End of a robot's forearm, holding a tilting wrist between two sides. Datum: tilt axis Y; X forward.

- Forearm tube ends at X −262.5: 40 mm centring bush, eight M6 threads on 58 mm, 6 mm dowel 29 mm above centre.
- Wrist body: 92 mm wide, 53 mm radius, tilts ±115°. Its nose is 102 mm round, and flattened to the 92 mm only up to 85 mm from the axis.
- Reducer at −Y: 110 mm case seated at Y −58, 84 mm clear inside, twelve M4 on 100 mm.
- Bearing cap at +Y: 84 mm spigot, flange at Y 68, six M4 on 95 mm.
- Motor 60 mm square, 118 mm long, across the fork at X −137.5, behind Y −68; its plate has M4 screws at 40 × 90 mm.
- 11.5 mm cable bundle from the tube; two M12×1 outlets and a hose clamp below.
- Cover on either side, four M4.
- In the +Y ear: 4 mm zero pin into the wrist at X 54, Z 17, its hole closed by an M5 set screw; two M4 for wire clips at X −80, Z ±24.
- Peak: 204 N m tilting, 281 N m twist and 250 N m bending at the tube.
- 600 a year.

The fork must hold two bearings in line, house a motor and stay light. A cored sand casting in A356 does that in one piece.

It is 136 mm across, with a 96 mm gap that leaves the wrist 2 mm on each side. The ears are 20 mm thick. From 85 mm on, the nose is wider than the gap, over √(51² − 48²) = 17 mm above and below its middle, so it has to pass outside the ears, which are rounded to 68 mm. Tilted 115°, that part comes no nearer the fork's mid-height than 85 × sin 65° − 17 × cos 65° = 70 mm, where the ears reach 66 mm. Reducer seat and cap seat are bored in line.

Behind the gap, a room 116 mm long and 74 mm high goes right through from side to side. The motor enters from −Y, and wires are reached from +Y.

The tube's screws have to go in from the front. A 72 mm opening in the wall between gap and motor room passes all eight heads, which span 68 mm, and is capped afterwards. Their friction holds 8 × 10 kN × 0.15 × 0.029 m = 348 N m, against 281. Bending adds about 250 / (8 × 0.029 / 2) = 2.2 kN a screw.

A 36 mm passage leads the cables from the tube into the room.

The model, in CadQuery:

```python
"""Fork."""

import math
import cadquery as cq

WAYS = {"+X": (1, 0, 0), "-X": (-1, 0, 0), "+Y": (0, 1, 0), "-Y": (0, -1, 0), "+Z": (0, 0, 1), "-Z": (0, 0, -1)}
ACROSS = {"+X": "+Y", "-X": "-Y", "+Y": "-X", "-Y": "+X", "+Z": "+X", "-Z": "+X"}


def face(out, x=0, y=0, z=0):
    """The plane through a point that looks out of the metal."""
    return cq.Plane((x, y, z), WAYS[ACROSS[out]], WAYS[out])


def polar(radius, angle):
    return radius * math.cos(math.radians(angle)), radius * math.sin(math.radians(angle))


def ring(count, circle):
    return [polar(circle / 2, 180 / count + 360 * k / count) for k in range(count)]


def corners(length, width):
    return [(i * length / 2, j * width / 2) for i, j in ((1, 1), (-1, 1), (-1, -1), (1, -1))]


def pair(apart):
    return [(-apart / 2, 0), (apart / 2, 0)]


PITCH = {4: 0.7, 5: 0.8}
CLEAR = {6: 6.6}
CENTRE = [(0, 0)]
EDGE_BREAK = 0.5  # on the cut rims that a hand meets
DRAFT, BLEND = 1.5, 5
DRILL_POINT = 0.3  # times the diameter
TAP_RUN = 3  # pitches drilled past a blind thread
PAD_CORNER = 9.5
WRIST_PIN = 4
CLAMP, CLAMP_SCREWS = (52, 20, 34), pair(38)  # block clamps: across, along the cable, high
NECK_R = 47
NECK_CIRCLE = 58
FORK_BACK = -262.5
EAR_R, FORK_TAIL, FORK_SIDE, FORK_GAP, CROTCH = 68, (-178, 0, 62), 68, 48, -92
NECK_ROWS = [(FORK_BACK - 6, NECK_R, NECK_R, 2), (-248, NECK_R, 48, 2.1), (-218, 50, 56, 2.6), (-180, 56, 64, 3.2)]  # x, half width, half height, n
MOTOR_ROOM = (-218, -102, 74, 8)  # from, to, width, corner radius
NECK_WAY = 36
BUSH_FACE = face("-X", FORK_BACK)
BOLT_FACE = face("+X", -217)
CAP_FACE = face("+X", CROTCH)
J5_SEAT_Y = 58
J5_FACE = face("-Y", y=-FORK_SIDE)
J5_WAY_FACE = face("-Y", y=-J5_SEAT_Y)
SUPPORT_FACE = face("+Y", y=FORK_SIDE)
SUPPORT_DEPTH = 21
J5_ZERO_AT = (-54, 17)
OUTLET_FACE, OUTLETS = face("-Z", -192, 0, -58), [(0, -22), (0, 22)]
HOSE_FACE = face("-Z", -146, 47, -59)
COVER_SCREW_AT = [(-72, 54), (-72, -54), (-188, 50), (-188, -50)]
BELT_PITCH = 5
BELT_TEETH = 85
PULLEY_TEETH = 30
BELT_CENTRES = BELT_PITCH * (BELT_TEETH - PULLEY_TEETH) / 2
J5_PLATE_SLOTS = corners(40, 90)


def row_outline(x, half, high, n):
    """The outline across X at x. n: 2 an ellipse, 3 full, 6 nearly square. Both halves lean in from the middle by the draft."""
    lean = min(math.tan(math.radians(2 * DRAFT)) * high, 0.6 * half)
    edges = []
    for side in (-1, 1):
        fine = []
        for k in range(401):
            t = k * math.pi / 400
            rise = abs(math.sin(t)) ** (2 / n) if 0 < k < 400 else 0
            wide = math.copysign(abs(math.cos(t)) ** (2 / n), math.cos(t))
            fine.append(cq.Vector(x, side * high * rise, (half - lean * rise) * wide))
        run = [0]
        for a, b in zip(fine, fine[1:]):
            run.append(run[-1] + (b - a).Length)
        points = [fine[0]]
        for k in range(1, 12):
            s = run[-1] * k / 12
            i = sum(r <= s for r in run) - 1
            points.append(fine[i] + (fine[i + 1] - fine[i]) * ((s - run[i]) / (run[i + 1] - run[i])))
        points.append(fine[-1])
        ways = [cq.Vector(0, way * side * high, -lean).normalized() * (run[-1] / 12) for way in (1, -1)]
        edges.append(cq.Edge.makeSpline(points, ways, parameters=[float(k) for k in range(13)], scale=False))
    return cq.Wire.assembleEdges(edges)


def even(rows):
    """Rows at even steps, on curves that pass through the given ones and never overshoot them: a loft through uneven sections bulges."""
    steps = [math.hypot(b[0] - a[0], max(abs(v - u) for u, v in zip(a[1:3], b[1:3]))) for a, b in zip(rows, rows[1:])]
    rates = [[(v - u) / h for u, v in zip(a, b)] for a, b, h in zip(rows, rows[1:], steps)]
    slopes = [rates[0], *([2 * p * q / (p + q) if p * q > 0 else 0 for p, q in zip(a, b)] for a, b in zip(rates, rates[1:])), rates[-1]]
    out, count = [], min(max(round(sum(steps) / 25), 8), 30)
    for i in range(count):
        s, k = i * sum(steps) / (count - 1), 0
        while k < len(steps) - 1 and s > steps[k]:
            s, k = s - steps[k], k + 1
        t, h = s / steps[k], steps[k]
        out.append([
            (1 + 2 * t) * (1 - t) ** 2 * a + t * (1 - t) ** 2 * h * p + t * t * (3 - 2 * t) * b + t * t * (t - 1) * h * q
            for a, b, p, q in zip(rows[k], rows[k + 1], slopes[k], slopes[k + 1])
        ])
    return out


def spun(on, points, at=CENTRE):
    """Solids of revolution inside points (radius, z), at each spot on a plane."""
    tool = cq.Workplane("XZ").polyline(points).close().revolve(360, (0, 0, 0), (0, 1, 0)).val()
    return cq.Workplane(on).pushPoints(at).eachpoint(lambda spot: tool.moved(spot), True)


def seat(on, d, depth, lead):
    """A round seat with a flat floor and a lead-in."""
    r = d / 2
    return spun(on, [(0, -depth), (r, -depth), (r, -lead), (r + lead, 0), (0, 0)])


def rods(on, at, d, length):
    """Cylinders that stand on a plane, or hang below it if length is negative."""
    return cq.Workplane(on).pushPoints(at).circle(d / 2).extrude(length)


def blind(on, at, d, depth, drill, run):
    """Blind holes whose drill goes first, and deeper by run."""
    full = depth + run
    return spun(on, [(0, -full - DRILL_POINT * drill), (drill / 2, -full), (drill / 2, -depth), (d / 2, -depth), (d / 2, 0), (0, 0)], at)


def tapped(on, at, d, depth):
    return blind(on, at, d, depth, d - PITCH[d], TAP_RUN * PITCH[d])


def reamed(on, at, d, depth):
    """One H7 hole, for a dowel or a zero pin."""
    return blind(on, [at], d, depth, d - 0.2, 1)


def fork_skin():
    tail_x, _, tail_r = FORK_TAIL
    nx = (EAR_R - tail_r) / tail_x
    nz = math.sqrt(1 - nx**2)
    ears = (
        cq.Workplane("XZ")
        .moveTo(EAR_R * nx, -EAR_R * nz)
        .threePointArc((EAR_R, 0), (EAR_R * nx, EAR_R * nz))
        .lineTo(tail_x + tail_r * nx, tail_r * nz)
        .threePointArc((tail_x - tail_r, 0), (tail_x + tail_r * nx, -tail_r * nz))
        .close()
        .extrude(FORK_SIDE, taper=DRAFT)
        .faces("<Y")
        .edges()
        .chamfer(EDGE_BREAK)
        .mirror("XZ", union=True)
    )
    neck = cq.Workplane(obj=cq.Solid.makeLoft([row_outline(*row) for row in even(NECK_ROWS)]))
    return (
        ears.union(neck)
        .edges()
        .filter(lambda e: -245 < e.Center().x < -200 and 5 < abs(e.Center().y) < 60)
        .fillet(BLEND)
        .cut(cq.Workplane(BUSH_FACE).rect(120, 120).extrude(10))
    )


def fork_gap():
    """The room between the ears."""
    floor = CROTCH + FORK_GAP * math.tan(math.radians(DRAFT))
    end = EAR_R + 25
    return (
        cq.Workplane("XY")
        .polyline([(CROTCH, 0), (floor, -FORK_GAP), (end, -FORK_GAP), (end, FORK_GAP), (floor, FORK_GAP)])
        .close()
        .extrude(EAR_R + 25, both=True)
        .edges("|Z and (<Y or >Y)")
        .edges("<X")
        .fillet(5)
    )


def fork_room():
    x0, x1, width, r = MOTOR_ROOM
    return (
        cq.Workplane("XY")
        .box(x1 - x0, 2 * (FORK_SIDE + 3), width)
        .edges("|Y")
        .fillet(r)
        .translate(((x0 + x1) / 2, 0, 0))
        .union(rods(BUSH_FACE, CENTRE, NECK_WAY, FORK_BACK - FORK_TAIL[0]))
    )


part = fork_skin().cut(fork_gap()).cut(fork_room())

# neck
part = (
    part.cut(seat(BUSH_FACE, 40, 8, 0.5))
    .cut(cq.Workplane(CAP_FACE).workplane(offset=-11).circle(72 / 2).extrude(11 + 2))
    .cut(rods(BOLT_FACE, ring(8, NECK_CIRCLE), CLEAR[6], FORK_BACK + 217))
    .cut(rods(BOLT_FACE, ring(8, NECK_CIRCLE), 12, -2.5))
    .cut(reamed(BUSH_FACE, (0, NECK_CIRCLE / 2), 6, 8))
)

# air and tool outlets
part = part.cut(rods(OUTLET_FACE, OUTLETS, 20, 5)).cut(rods(OUTLET_FACE, OUTLETS, 12, -21))

# its clamp keeps the hose and cable outside from pulling at the two outlets
hose_pad = cq.Workplane(HOSE_FACE).rect(CLAMP[0] + 6, CLAMP[1] + 6).extrude(7).edges("|Z").fillet(PAD_CORNER)
part = part.cut(hose_pad).cut(tapped(HOSE_FACE, CLAMP_SCREWS, 5, 9))

# zero pin
part = (
    part.cut(rods(SUPPORT_FACE, [J5_ZERO_AT], WRIST_PIN, -SUPPORT_DEPTH))
    .cut(tapped(SUPPORT_FACE, [J5_ZERO_AT], 5, 9.5))  # a set screw keeps dust out
)

# J5 side
part = (
    part.cut(seat(J5_FACE, 110, FORK_SIDE - J5_SEAT_Y, 0.5))
    .cut(rods(J5_WAY_FACE, CENTRE, 84, -11))
    .cut(rods(J5_WAY_FACE, ring(12, 100), 4, FORK_GAP - J5_SEAT_Y))  # they hold the reducer's case by friction
    .cut(tapped(face("-Y", -BELT_CENTRES, -FORK_SIDE), J5_PLATE_SLOTS, 4, 10))
    .cut(tapped(J5_FACE, COVER_SCREW_AT, 4, 10))
)

# support side
part = (
    part.cut(seat(SUPPORT_FACE, 84, SUPPORT_DEPTH, 0.5))
    .cut(tapped(SUPPORT_FACE, ring(6, 95), 4, 9))
    .cut(tapped(SUPPORT_FACE, [(80, -24), (80, 24)], 4, 9))
    .cut(tapped(SUPPORT_FACE, [(-x, y) for x, y in COVER_SCREW_AT], 4, 10))
)

result = part
```
